Design the folding handle for a basket that is lifted out of a hot cleaning bath. There is one at each end, so 6,000 are needed a year. Datum: middle of the bath floor.

- It hinges in two upright plates, 1.5 mm thick with 3.4 mm holes. Their inner faces lie 52 mm either side of the centre line; the hinge axis is 131 mm from the middle and 135 mm high. The plates are fitted over the handle's ends before they are welded down.
- Folded inward, it lies level on a 3 mm wire bar whose axis is 119 mm from the middle and 132 mm high. The bar is straight for 45.5 mm either side.
- The lid is 140 mm up, and lower within 45 mm of the middle.
- Raised, its grip stands at least 50 mm above the bath's hot rim, which is 150 mm high.
- Four fingers need 80 mm.
- Each handle lifts up to 20 N, when the parts lie at its end.
- Hot water, steam and detergent reach it.

Height over the rim and room under the lid pull against each other. With the grip bar 75 mm from the hinge, it stands at 135 + 75 = 210 mm when raised, 60 mm over the rim. Folded, it ends 54.5 mm from the middle, clear of the low part of the lid. There the bare wire gets as hot as the bath, up to 80 °C, and burns a bare hand: the manual must call for waterproof, heat-resistant gloves to raise it and lift the basket, as cloth ones soak up hot water and scald.

It is one piece of 304 wire, which stands the hot detergent, bent flat at a single radius of 5 mm. At 3 mm the wire turns freely in the 3.4 mm holes and lies level on the bar below. With 20 N at mid-grip, taken as a simple beam between the middles of the plates, 105.5 mm apart, the stress is 20 x 105.5 / 4 / 2.65 mm³ = 199 MPa. That uses up soft 304's yield of about 200 MPa, so the wire must be ordered cold-drawn, with a yield of at least 300 MPa.

The arms are 90 mm apart, which leaves 87 mm for the fingers and sets them on the bar's straight part. The ends turn outward and reach 60 mm from the centre line. Even if one arm slid over against its plate, the other end would still stand 1 mm outside its own.

CAD program (build123d, mm):

```python
"""Basket bail, lying flat. The origin is on the hinge axis, midway between the plates; x runs along the axis, +y towards the grip bar."""

from build123d import *

ROD_D = 3
ROD_R = 5
BAIL_L = 75
BAIL_W = 90
BAIL_END = 15


def frame_path(span, height, gap):
    return [(gap / 2, 0), (span / 2, 0), (span / 2, height), (-span / 2, height), (-span / 2, 0), (-gap / 2, 0)]


BAIL = frame_path(BAIL_W, BAIL_L, BAIL_W + 2 * BAIL_END)
points = BAIL
diameter = ROD_D
radius = ROD_R

with BuildPart() as p:
    with BuildLine() as path:
        FilletPolyline(*points, radius=radius)
    with BuildSketch(Plane(points[0], z_dir=Vector(points[1]) - Vector(points[0]))):
        Circle(diameter / 2)
    sweep(path=path.wire())

result = p.part
```
